Behind each drive of a small survey boat, an upright web must tie transom, floor and deck together. The skins are 4 mm ASA. X runs forward from the stern's edge; Z is zero on the inner floor at the web's outboard face. The floor rises outboard at 14°.

The transom's inner face runs from X 45 at Z 31 to X 39.5 at Z 113. Above that a 3 mm plate covers it, with its face from X 42.5 at Z 113 to X 36 at Z 206. The side deck's underside is at Z 219 as far as X 91; it then slopes up to X 136, Z 256, where a plate under the raised deck spans X 147 to 187. An 11 mm nut hangs there, centred 14 mm outboard of the web's mid-plane.

The drive can put 230 N m into the stern. Bilge water must get past to a drain. 40 a year.

The web works in its own plane and is bonded along its edges, so a flat plate does the job. ABS bonds with the same adhesive as ASA skins, and water-jet cutting follows the odd outline with no tool. A laser won't do: ABS this thick melts and chars, and its fumes contain hydrogen cyanide.

It is 12 mm thick, which leaves 2.5 mm to the nut. The outline follows transom, plate and deck, and ends at X 190, just past the deck plate. The lower edge is cut square, so the 14° floor leaves a wedge of up to 3 mm, which calls for a gap-filling adhesive. The lower aft corner is cut off by 30 mm to let water pass.

A 55 × 129 mm window saves about 85 g and leaves rims of at least 45 mm. If the web took the whole moment over its 256 mm height, it would carry 898 N. Each upright then bends under 449 N × 64 mm = 29 N m, or 7.1 MPa on 12 × 45 mm, far below what ABS stands. The window's corners have a 20 mm radius.

The part in build123d (millimetres):

```python
"""Knee. Bonded to transom, transom plate, bottom, deck and foot plate; its lower corner is cut off to let water pass.
Drawn flat: X runs forward as in the brief, Y runs up, with the brief's Z 0 at Y 277, and Z runs through the thickness."""

from math import cos, radians, sin, tan
from build123d import *

WALL = 4  # vacuum-formed ASA
GUNWALE_Z = 516
SIDE_DECK_Z = 500
OVERHANG = 27
TRANSOM_RAKE = 4
KEEL_Z = 255
KEEL_HALF = 135
DEADRISE = 14
TRUNK_AFT = 90
TRUNK_Z = 540
TRUNK_SLOPE = 50
PLATE_T = 3
TRANSOM_PLATE_Z = 437
SADDLE_H = 92
KNEE_Y, KNEE_T, KNEE_FRONT, KNEE_RIM, LIMBER = 201, 12, 190, 45, 30  # a web behind each bracket ties transom, bottom and deck together


def sind(angle):
    return sin(radians(angle))


def cosd(angle):
    return cos(radians(angle))


def tand(angle):
    return tan(radians(angle))


def transom_plane(z, y=0, out=0):
    """A plane on the transom, or so far out from it: X to starboard, Y up the transom, Z aft."""
    x = OVERHANG + (GUNWALE_Z - WALL - z) * tand(TRANSOM_RAKE)
    return Plane((x, y, z), (0, -1, 0), (-cosd(TRANSOM_RAKE), 0, -sind(TRANSOM_RAKE))).offset(out)


def on_transom(up, out):
    """X and Z of the point that lies so far up the transom from the middle of its plates, and so far out from it."""
    point = transom_plane(TRANSOM_PLATE_Z, out=out).from_local_coords((0, up))
    return (point.X, point.Z)


def corners_at(sketch, *points):
    return sketch.vertices().filter_by(lambda v: any((Vector(v) - Vector(p)).length < 0.01 for p in points))


floor = KEEL_Z + WALL / cosd(DEADRISE) + (KNEE_Y + KNEE_T / 2 - KEEL_HALF) * tand(DEADRISE)
deck, top, under = SIDE_DECK_Z - WALL, TRUNK_Z - WALL - PLATE_T, -SADDLE_H / 2 - 1
skin = lambda up: on_transom(up, -WALL)
plate = lambda up: on_transom(up, -WALL - PLATE_T)
slope = lambda z: (TRUNK_AFT + (z - SIDE_DECK_Z) * tand(TRUNK_SLOPE) + WALL / cosd(TRUNK_SLOPE), z)
limber, head = skin(floor + LIMBER - TRANSOM_PLATE_Z), plate(SADDLE_H / 2)
with BuildPart() as knee:
    with BuildSketch() as outline:
        Polygon((limber[0] + LIMBER, floor), (KNEE_FRONT, floor), (KNEE_FRONT, top), slope(top), slope(deck), (head[0], deck), head, plate(under), skin(under), limber, align=None)
        fillet(corners_at(outline, slope(top)), 12)
        with Locations((limber[0] + KNEE_RIM, floor + KNEE_RIM)):
            RectangleRounded(KNEE_FRONT - limber[0] - 2 * KNEE_RIM, deck - floor - 2 * KNEE_RIM, 20, align=Align.MIN, mode=Mode.SUBTRACT)
    extrude(amount=KNEE_T)

result = knee.part
```
